Wanted: the driving gear between a servo motor and the large wheel that swings a robot arm.

- Motor shaft: 28 mm diameter, 45 mm long from its shoulder to its end, with an M10 tap in the end and a key 8 mm wide standing 3 mm proud.
- Large wheel: 128 teeth, module 2, 20° pressure angle, on an axis 160 mm from the motor's. Its teeth lie between 26 and 46 mm from the shaft's shoulder.
- The gear works in a round pocket of 78 mm diameter, in oil.
- Torque 14 N m continuous and 42 N m at peak, in both directions, at up to 3,440 rpm.
- The arm must stop accurately, so play between the teeth has to be small.
- 200 a year.

The centre distance fixes the tooth count: 2 × 160 / 2 − 128 = 32 teeth, 64 mm pitch diameter and 68 mm outside, which clears the pocket by 5 mm all round.

At peak the teeth carry 42 / 0.032 = 1,310 N. Over a 20 mm face that bends them to about 90 MPa, which tempered 42CrMo4 takes easily. The pitch line runs at 11.5 m/s in oil, and the flanks see about 630 MPa at peak, which the tempered steel bears without hardening. Hobbing comes last, on the finished bore, and no quench follows to warp the teeth. Each tooth is 0.1 mm thin for backlash.

A plain hub, 46 mm in diameter and 26 mm long, sets the teeth at the wheel's height. The whole piece is 46 mm long, 1 mm more than the shaft, so an end washer clamps it against the shoulder. The keyway leaves 5.7 mm of hub above it.

The part in CadQuery (millimetres):

```python
"""Pinion. z = 0 is its toothed end, 46 mm from the shaft's shoulder, and z runs toward the shoulder."""

import math
import cadquery as cq

SIDES = (-1, 1)  # the two flanks of a tooth
LEAD_IN = 0.8
SHAFT = 28
KEY = (8, 4, 3)
MODULE = 2
PINION_TEETH = 32
GEAR_WIDE = 20
BACKLASH = 0.1
HUB = 46
LENGTH = 46


def polar(r, angle):
    return r * math.cos(math.radians(angle)), r * math.sin(math.radians(angle))


def involute_wheel(teeth):
    """Section of a 20 degree spur wheel, with a tooth on +x."""
    pitch, slope = MODULE * teeth / 2, math.radians(20)
    root = pitch - 1.25 * MODULE
    radii = (max(root, pitch * math.cos(slope)), pitch, pitch + MODULE + 0.1)
    unwound = lambda a: math.tan(a) - a
    half = [
        math.degrees(
            (math.pi * MODULE / 2 - BACKLASH) / (2 * pitch)
            + unwound(slope)
            - unwound(math.acos(min(pitch * math.cos(slope) / r, 1)))
        )
        for r in radii
    ]
    step = 360 / teeth
    wheel = cq.Workplane("XY").moveTo(*polar(root, half[0] - step))
    for k in range(teeth):
        at = k * step
        (base0, mid0, tip0), (base1, mid1, tip1) = (
            [polar(r, at + s * a) for r, a in zip(radii, half)] for s in SIDES
        )
        wheel = wheel.lineTo(*polar(root, at - half[0]))
        if radii[0] > root:
            wheel = wheel.lineTo(*base0)
        wheel = wheel.threePointArc(mid0, tip0).lineTo(*tip1).threePointArc(mid1, base1)
        if radii[0] > root:
            wheel = wheel.lineTo(*polar(root, at + half[0]))
    return wheel.close()


tip, hub, bore = MODULE * (PINION_TEETH + 2) / 2, HUB / 2, SHAFT / 2
blank = (
    cq.Workplane("XZ")
    .polyline(
        [
            (tip - LEAD_IN, 0),
            (tip, LEAD_IN),
            (tip, GEAR_WIDE - LEAD_IN),
            (tip - LEAD_IN, GEAR_WIDE),
            (hub, GEAR_WIDE),
            (hub, LENGTH - LEAD_IN),
            (hub - LEAD_IN, LENGTH),
            (bore + LEAD_IN, LENGTH),
            (bore, LENGTH - LEAD_IN),
            (bore, LEAD_IN),
            (bore + LEAD_IN, 0),
        ]
    )
    .close()
    .revolve(360, (0, 0), (0, 1))
)

wide, _, proud = KEY
keyway = cq.Workplane("XY").box(
    bore + proud + 0.3, wide, LENGTH, centered=(False, True, False)
)  # DIN 6885 keyway

result = blank.intersect(involute_wheel(PINION_TEETH).extrude(LENGTH)).cut(keyway)
```
